- Four of these stand side by side, between two outer plates, and form the middle of a toy racing car's sloping nose. The four should hint at an air intake in front.
- Datum: y rearward from the deck's front edge, z up from the floor's top face.
- Floor: below, from y 4 rearward.
- Deck: underside at z 13.5, top at z 16.5; an opening 5 mm long at y 12.5 takes all four plates.
- Front axle: a flat bar, 14.1 mm wide and 3 mm thick, through the plates at y -15, z 5.25.
- Collar: a bar 3 x 3 mm in section crosses at y -15, from z 13.5 to 16.5.
- Front wing: top face at z 0, with an opening 5 mm long at y -54 for the whole stack.
- Openings allow 3.1 mm per plate.
- Room: y -64 to 34.
- Load: up to 11 N down on a plate, from a hand at the body's edge.
- Yearly number: 20,000.

The 3.1 mm allowance per plate leads to 3 mm poplar plywood. The profile is laser cut, with its openings, so that they line up through the stack.

The plate runs from y -58 to y 24. Its rear 20 mm lies between floor and deck, which keeps the nose from drooping. It is 13.5 mm high there, steps up to 16.5 mm just ahead of the deck to continue its surface, and slopes from the collar down to a rounded tip.

The axle's slot is 14 x 3.1 mm and grips the bar's width by 0.1 mm. A notch of 3.1 x 3 mm sinks the collar flush. One tab points up into the deck and one down into the wing. Both are 5.06 mm wide, a light 0.06 mm grip, because several plates enter each opening together.

A notch in the tip, 4.5 mm deep and 3.5 mm high, makes the intake across the four plates. A 1.5 mm lip remains below it.

The part in CadQuery (millimetres):

```python
"""Inner nose plate, drawn flat: x is the car's y and y is its z, from the same origin."""

import cadquery as cq

T = 3  # every slot and stack follows this: set it to the measured batch of sheet
SPREAD = 0.1  # the sheets of a batch are sorted to T within this
SLOT = T + SPREAD  # the room for one plate; a stack has it for each of its plates
LIGHT_GRIP = 0.06
LEAD_W, LEAD_L = 0.4, 0.6  # the lead-in on both corners of every tab and tenon
GAP = 0.25  # at each cut edge that only guides or passes another
TAB = 5
FRONT_D = 31
REAR_D = 34
FRONT_AXLE_Y = -15
AXLE_BELLY = 14
WALL_H = 13.5
FLOOR_TOP = (REAR_D - WALL_H) / 2  # the floor's top face above the table; the car's side walls, WALL_H high, are centred on the rear wheels
NOSE_H = WALL_H + T
NOSE_TIP, NOSE_END, NOSE_TAB_Y = -58, 24, 12.5
TIP_H, TIP_R = 9.5, 4.5
INTAKE_L, INTAKE_H, INTAKE_LIP = 4.5, 3.5, 1.5
FRONT_AXLE_UP = FRONT_D / 2 - FLOOR_TOP
FRONT_WING_Y = -54
UP = 0
DOWN = 180


def tab(width, way, root, length=T):
    """A tab that stands out from its root and ends in a lead-in."""
    half, tip, ramp = width / 2, width / 2 - LEAD_W, length - LEAD_L
    return (
        cq.Workplane("XY")
        .polyline([(-half, 0), (half, 0), (half, ramp), (tip, length), (-tip, length), (-half, ramp)])
        .close()
        .extrude(T)
        .rotate((0, 0, 0), (0, 0, 1), way)
        .translate((root[0], root[1], 0))
    )


def nose_plate():
    """The outline of all nose plates, with the collar's notch, the axle's slot and the front wing's tab."""
    return (
        cq.Workplane("XY")
        .polyline([(NOSE_TIP, 0), (NOSE_END, 0), (NOSE_END, WALL_H), (-GAP, WALL_H), (-GAP, NOSE_H),
                   (FRONT_AXLE_Y - SLOT / 2, NOSE_H), (NOSE_TIP, TIP_H)])
        .close()
        .extrude(T)
        .edges(cq.selectors.NearestToPointSelector((NOSE_TIP, TIP_H, T / 2)))
        .fillet(TIP_R)
        .union(tab(TAB + LIGHT_GRIP, DOWN, (FRONT_WING_Y, 0)))
        .moveTo(FRONT_AXLE_Y, NOSE_H - T / 2)
        .rect(SLOT, T)
        .cutBlind(T)
        .moveTo(FRONT_AXLE_Y, FRONT_AXLE_UP)
        .rect(AXLE_BELLY, SLOT)
        .cutBlind(T)
    )


result = (
    nose_plate()
    .union(tab(TAB + LIGHT_GRIP, UP, (NOSE_TAB_Y, WALL_H)))
    .moveTo(NOSE_TIP, INTAKE_LIP)
    .rect(INTAKE_L, INTAKE_H, centered=False)
    .cutBlind(T)
)
```
